- This is the inboard half of the fairing round a drone's right boom. It covers the load-carrying tube and the motor leads.
- Datum: axis of the 25 mm tube; y = 0 at the wing spar, nose at +y.
- Outer half: meets it on the vertical plane through the axis.
- Ends: a front arm at y 156, a round 30 mm tail socket at y −960.
- Wing: its underside is level, 20.9 above the axis from y 38 to −216, and curves up to a nose at y 102.
- Motor mount: 40 across at y −593, leaning 4° inboard, its top 33 above the axis.
- Leads: a way 26 × 14, centred 23 below the axis.
- Arm lock inside, y 34 to 156.
- Formers on the tube support it at y −874, −494, −240 and −14.
- Air load and handling only.
- Water must drain. Outdoors, 0 to 40 °C.
- 60 a year.

The tube carries thrust and tail loads, so this half can be thin: 0.8 mm ASA, vacuum formed over a tool of its inside and then trimmed. It is one piece, 1,116 long, with no cross joint. The crown and keel slope inward by 3° from the seam for release.

The section is 26 wide from the seam, 24 high and 37 deep, because the leads lie below the tube. It swells to 37 wide round the lock and shrinks to a 15 mm radius at the tail socket. Under the wing it flares to about 37, and a cut that follows the wing's underside leaves 0.3 mm of clearance.

The crown has half of a 40.5 mm hole for the motor mount. Its centre is moved 1.3 mm inboard to follow the lean. Half of a 3 mm drain hole is cut in the keel at y −878, −500, −250, −72 and 100, one on the lowest stretch of each bay. The hole at y −72 alone would drain only the bay between the formers at y −240 and −14: the formers close the section below the leads' way, whose lower edge is 30 below the axis, and the one at y −874 has no way at all, so the other four bays would hold water 6 to 7 mm deep. The outer half has its half of the hole at y −72; its designer is asked for the same 3 mm half holes at the other four places.

CAD program (CadQuery, mm):

```python
"""Right boom inner shell."""

import math
from itertools import accumulate
import cadquery as cq


def sin(degrees):
    return math.sin(math.radians(degrees))


def cos(degrees):
    return math.cos(math.radians(degrees))


def tan(degrees):
    return math.tan(math.radians(degrees))


SKIN = 0.6
SHELL = 0.8
BOND = 0.15
FREE_SIDE = 0.3
RIM = 0.09  # half the glue line between two shells
OVERRUN = 12  # forming tools run on past an open end
WING_Z = 317
INCIDENCE = 2
ROOT_CHORD = 318
SPAR_AT, NOSE_AT = 0.32, 0.2  # shares of the chord
BOOM_Z = 288
ROTOR_Y = -593
BOOM_SECTION, FLARE = (26, 24, 37), 12
BOOM_ROWS = ((-960, 15, 15, 15, 0), (-900, 17, 17, 19, 0), (-820, 21, 21, 28, 0), (-720, 24, 23, 34, 0), (-593, *BOOM_SECTION, 0), (-460, *BOOM_SECTION, 0),
             (-226, 26, 20.3, 37, 0), (-90, *BOOM_SECTION, FLARE), (25, *BOOM_SECTION, FLARE), (70, 30, 27, 38, 8), (102, 35, 32, 38, 0), (130, 37, 28, 38, 0), (156, 33, 25, 38, 0))
FLARED = ((1, 0), (1.01, 0.22), (1.06, 0.45), (1.17, 0.67), (1.35, 0.87), (1.55, 1.04), (1.55, 1.28), (1.15, 1.47), (0.6, 1.52), (0, 1.5))  # the upper flank at full flare, in shares of half width and height
FULLNESS, LEAN = 2.4, 3
BOOM_END_Y, ARM_JOINT_Y = BOOM_ROWS[0][0], BOOM_ROWS[-1][0]
DRAIN_D = 3
DRAIN_YS = (-878, -500, -250, -72, 100)  # one in each bay, as the formers dam the keel
MOUNT_NOTCH_D, MOUNT_NOTCH_X = 40.5, 1.3  # in each side of a shell: takes the mount leaning either way

side = -1


def even(rows, count):
    """Rows at even steps, on curves that pass through the given ones and never overshoot them."""
    steps = [math.hypot(b[0] - a[0], 3 * max(abs(v - u) for u, v in zip(a[1:], b[1:]))) for a, b in zip(rows, rows[1:])]
    rates = [[(v - u) / h for u, v in zip(a, b)] for a, b, h in zip(rows, rows[1:], steps)]
    slopes = [rates[0], *([2 * p * q / (p + q) if p * q > 0 else 0 for p, q in zip(a, b)] for a, b in zip(rates, rates[1:])), rates[-1]]
    out = []
    for i in range(count):
        s, k = i * sum(steps) / (count - 1), 0
        while k < len(steps) - 1 and s > steps[k]:
            s, k = s - steps[k], k + 1
        t, h = s / steps[k], steps[k]
        out.append([(1 + 2 * t) * (1 - t) ** 2 * a + t * (1 - t) ** 2 * h * p + t * t * (3 - 2 * t) * b + t * t * (t - 1) * h * q
                    for a, b, p, q in zip(rows[k], rows[k + 1], slopes[k], slopes[k + 1])])
    return out


def flank(y, half, up, down, flare, n, lean):
    """The points of one side of a boom's section, from the keel to the crown."""
    quarter = []
    for k in range(10):
        c, s = cos(10 * k), sin(10 * k)
        r = (c**n + s**n) ** (1 / n)
        quarter.append((c / r, s / r))
    upper = [[a + (b - a) * flare / FLARE for a, b in zip(plain, flared)] for plain, flared in zip(quarter, FLARED)]
    return [cq.Vector(way * (height - tan(lean) * abs(half) * wide) * high, y, half * wide)
            for way, height, shares in ((1, down, quarter[:0:-1]), (-1, up, upper)) for wide, high in shares]


def onward(a, b):
    return tuple(u + (u - v) * OVERRUN / abs(a[0] - b[0]) for u, v in zip(a, b))


def arches(inset):
    """The curves of one half of the boom, moved inward square to its skin."""
    rows = [onward(BOOM_ROWS[0], BOOM_ROWS[1]), *BOOM_ROWS, onward(BOOM_ROWS[-1], BOOM_ROWS[-2])]
    grid = [flank(y, side * half, *more, FULLNESS, LEAN) for y, half, *more in even(rows, 90)]
    curves, last = [], len(grid[0]) - 1
    for i, row in enumerate(grid):
        before, after, points = grid[max(i - 1, 0)], grid[min(i + 1, len(grid) - 1)], []
        for k, point in enumerate(row):
            over = row[k + 1] - row[k - 1] if 0 < k < last else cq.Vector(0, 0, side if k == 0 else -side)
            point = point - (after[k] - before[k]).cross(over).normalized() * (side * inset)
            y = row[0].y if i in (0, len(grid) - 1) else point.y
            points.append(cq.Vector(point.x, y, point.z))
        ways = [cq.Vector(-tan(LEAN), 0, way * side).normalized() * (b - a).Length
                for way, (a, b) in ((1, points[:2]), (-1, points[-2:]))]
        curves.append(cq.Edge.makeSpline(points, tangents=ways, parameters=list(range(last + 1)), scale=False))
    return curves


def hull(inset=0.0):
    """One half of the boom, closed along the seam."""
    wires = [cq.Wire.assembleEdges([curve, cq.Edge.makeLine(curve.endPoint(), curve.startPoint())]) for curve in arches(inset)]
    return cq.Workplane(obj=cq.Solid.makeLoft(wires))


def lower_height(x):
    return (1 - x) * tan(INCIDENCE) * math.sqrt(1 - max(1 - x / NOSE_AT, 0) ** 2)


def underside(share, grow):
    """A point under the wing, moved out by grow, as it lies in the boom's drawing."""
    out = cq.Vector(lower_height(share) - lower_height(share - 1e-6), 1e-6, 0).normalized() if share else cq.Vector(1, 0, 0)
    y = ROOT_CHORD * (SPAR_AT - share) + grow * out.x
    z = -(ROOT_CHORD * lower_height(share) + grow * out.y)
    return (BOOM_Z - WING_Z - y * sin(INCIDENCE) - z * cos(INCIDENCE), y * cos(INCIDENCE) - z * sin(INCIDENCE))


def saddle():
    """What the wing takes out of a lying boom: its underside, carried on aft and upward."""
    run = [NOSE_AT * (1 - cos(10 * k)) for k in range(10)]
    steps = [math.dist((a, lower_height(a)), (b, lower_height(b))) for a, b in zip(run, run[1:])]
    nose = [underside(share, SKIN + FREE_SIDE) for share in run]
    front, rear, top = nose[0], underside(1, SKIN + FREE_SIDE), -2 * BOOM_SECTION[1] - 8
    return (
        cq.Workplane("XY")
        .spline(nose, parameters=[0, *accumulate(steps)])
        .lineTo(*rear)
        .lineTo(rear[0] - 2, rear[1] - 14)
        .lineTo(top, rear[1] - 14)
        .lineTo(top, front[1])
        .close()
        .extrude(50, both=True)
        .edges("|Z and (<X or <Y)")
        .fillet(9)
    )


# Half the formed boom between its two ends
rear, front = BOOM_END_Y + BOND, ARM_JOINT_Y - BOND
span = (
    cq.Workplane("XY")
    .box(400, front - rear, 300 - RIM, centered=(True, False, False))
    .translate((0, rear, -300))
)
half = hull().intersect(span).cut(hull(SHELL)).cut(saddle())

# Half holes along the seam: the mount's in the crown, a little to the side, and the drains in the keel
mount = (
    cq.Workplane("YZ")
    .center(ROTOR_Y, side * MOUNT_NOTCH_X)
    .circle(MOUNT_NOTCH_D / 2)
    .extrude(-50)
)
drains = (
    cq.Workplane("YZ")
    .pushPoints([(y, 0) for y in DRAIN_YS])
    .circle(DRAIN_D / 2)
    .extrude(50)
)

result = half.cut(mount).cut(drains)
```
